- Two of these straddle each driven wheel of a field robot and let it rise and fall.
- Datum: the wheel axle, 14 mm thick with two upright flats 10 mm apart. The wheel should drop out downward.
- Pivot: 158 mm ahead, 60 up; a 10 mm pin between cheeks 25 mm apart.
- Cross rod joining the pair, 14 mm thick: 198 ahead, 78 up.
- Damper, on the outer arm only: 10 mm pin, 88 ahead, 48 up, in a fork 24.6 mm wide.
- A steel plate on the axle's flats takes the motor's torque, 45 N m an arm, to an M6 screw 34 mm ahead.
- Bump load: 1,230 N at the axle, 2,780 N at the damper.
- Mud and water; no greasing.
- 40 a year, left and right preferably alike.

Left, right, inner and outer arms can be one part if all of them have the damper's eye; on half of them it stays empty. That costs one bore and saves a second program.

The arm is milled from 6061-T6 plate, which can be welded to the cross rod. It is 22 mm thick: with two 1 mm bush flanges it fills 24 mm of the 24.6 mm damper fork and the 25 mm pivot gap. The eyes are bored 12 mm for polymer bushes that run dry.

The axle slot is 10.2 mm wide and opens downward, so the robot's weight presses the arm onto the axle and the wheel still drops out. The flats don't have to drive against soft aluminium, because the M6 thread takes the torque plate's 45 / 0.034 = 1,320 N.

Behind the damper the arm is about 41 mm deep. Even if one arm took the whole bump, 1,230 N × 46 mm would give under 10 MPa there. The eyes and the slot set the outline, not bending.

The part in FreeCAD (millimetres):

```python
"""Swing arm. About the axle, whose slot opens downward."""

import math

import FreeCAD as App
import Part
from FreeCAD import Vector

TYRE_R = 230
AXLE_D, AXLE_FLATS, AXLE_SLOT = 14, 10, 20  # hub axle M14 x 1.5 with flats
PIVOT = (-158, 290)
ARM_T = 22
ARM_NOSE = (-198, 308)
TORQUE_SCREW = 34
BOW_D = 14
DAMPER_TOP = (-88, 478)
DAMPER_L = 200
DAMPER_FOOT = (DAMPER_TOP[0], DAMPER_TOP[1] - DAMPER_L)
BUSH_D = 12


def outline(*corners):
    """A polygon of (u, v, radius) corners."""
    points = [Vector(u, v, 0) for u, v, radius in corners]
    arcs = []
    for i, (u, v, radius) in enumerate(corners):
        p = points[i]
        back = (points[i - 1] - p).normalize()
        ahead = (points[(i + 1) % len(points)] - p).normalize()
        half = back.getAngle(ahead) / 2
        reach = radius / math.tan(half)
        middle = (back + ahead).normalize() * (radius / math.sin(half) - radius)
        arcs.append(Part.Arc(p + back * reach, p + middle, p + ahead * reach))
    edges = []
    for i, arc in enumerate(arcs):
        following = arcs[(i + 1) % len(arcs)]
        edges.append(arc.toShape())
        edges.append(Part.LineSegment(arc.EndPoint, following.StartPoint).toShape())
    return Part.Face(Part.Wire(edges))


def flat(face, thickness, holes=()):
    """A flat piece on z = 0; holes are (u, v, d)."""
    plate = face.extrude(Vector(0, 0, thickness))
    for u, v, d in holes:
        plate = plate.cut(Part.makeCylinder(d / 2, thickness + 2, Vector(u, v, -1)))
    return plate


def less(a, b):
    return a[0] - b[0], a[1] - b[1]


pivot, nose, lug = (less(p, (0, TYRE_R)) for p in (PIVOT, ARM_NOSE, DAMPER_FOOT))
side = outline((nose[0] - 12, nose[1] + 13, 11), (nose[0] - 12, nose[1] - 12, 11), (pivot[0] - 12, pivot[1] - 16, 20), (lug[0] - 20, -10, 25), (24, -24, 14), (24, 24, 20),
               (lug[0] + 42, 24, 25), (lug[0] + 10, lug[1] + 14, 14), (pivot[0] + 10, pivot[1] + 17, 20))

slot_r = (AXLE_FLATS + 0.2) / 2
slot_top = (AXLE_D - 5) / 2
slot_low = slot_top - (2 * AXLE_SLOT + AXLE_D - 5)
a, b = Vector(-slot_r, slot_top, -1), Vector(-slot_r, slot_low, -1)
c, d = Vector(slot_r, slot_low, -1), Vector(slot_r, slot_top, -1)
slot = Part.Face(Part.Wire([
    Part.LineSegment(a, b).toShape(),
    Part.LineSegment(b, c).toShape(),
    Part.LineSegment(c, d).toShape(),
    Part.Arc(d, Vector(0, slot_top + slot_r, -1), a).toShape(),
])).extrude(Vector(0, 0, ARM_T + 2))

result = flat(side, ARM_T, [(*pivot, BUSH_D), (*nose, BOW_D + 0.25), (*lug, BUSH_D), (-TORQUE_SCREW, 0, 6)]).cut(slot)
Part.show(result)
```
